- Needed: 20,000 a year, one for each outdoor inverter.
- Seals the upper cover against the tub's front flange to IP65, from -25 °C.
- The flange's opening is 364×412 mm with R5 corners. All positions count outward from its edge.
- Twelve cover screws run into nuts whose axes lie 13 mm outside that edge. Their collars are 9 mm across and stop the cover 3.5 mm from the flange.
- Both faces are flat, painted 2 mm aluminium sheet, which may bow outward between screws up to 175 mm apart.
- The cover is taken off now and then for service and goes back with the same seal.

The collars fix the gap at 3.5 mm, so the foam's thickness alone sets the squeeze. I take 5 mm of closed-cell foam: (5 - 3.5) / 5 = 30%. If the gap opens by 0.5 mm between screws, 1 mm of squeeze is left. Foam 4 mm thick would have none there.

The ring must lie inside the screws, so that water at a screw is still outside the seal. Between the opening's edge and the collars there is 13 - 4.5 = 8.5 mm. A width of 7 mm fits with 1 mm free at the opening and 0.5 mm at the collars, so no foam gets caught under a stop.

It is cut in one piece on a steel-rule die, 380×428 mm outside. A strip laid round the opening would have a butt joint that could leak. The foam is self-adhesive and sticks to the cover, so it comes off and goes back with it.

The model, in CadQuery:

```python
"""Upper gasket, not yet squeezed.

The origin is the middle of the flange's opening; z = 0 is the face that sticks to the cover, and the foam reaches down from it toward the flange.
WIDTH and HEIGHT are those of the inverter's front, and UPPER_ROW is the height of the lowest screws of this cover above the front's lower edge.
"""

import cadquery as cq

WIDTH = 422
HEIGHT = 658
SCREW_INSET = 16
SCREW_X = WIDTH / 2 - SCREW_INSET
UPPER_ROW = 204
FOAM = 5
GASKET_W = 7
OPENING_INSET, OPENING_R = 13, 5  # from the screw rows
OPENING_W = 2 * (SCREW_X - OPENING_INSET)
UPPER_OPENING = (UPPER_ROW + OPENING_INSET, HEIGHT - SCREW_INSET - OPENING_INSET)


def gasket_edges(opening):
    """Width, height and corner radius, outside and inside."""
    return [(OPENING_W + 2 * grown, opening[1] - opening[0] + 2 * grown, OPENING_R + grown) for grown in (1 + GASKET_W, 1)]


def rounded_plate(width, height, radius):
    return cq.Workplane("XY").rect(width, height).extrude(-FOAM).edges("|Z").fillet(radius)


opening = UPPER_OPENING

outside, inside = gasket_edges(opening)
result = rounded_plate(*outside).cut(rounded_plate(*inside))
```
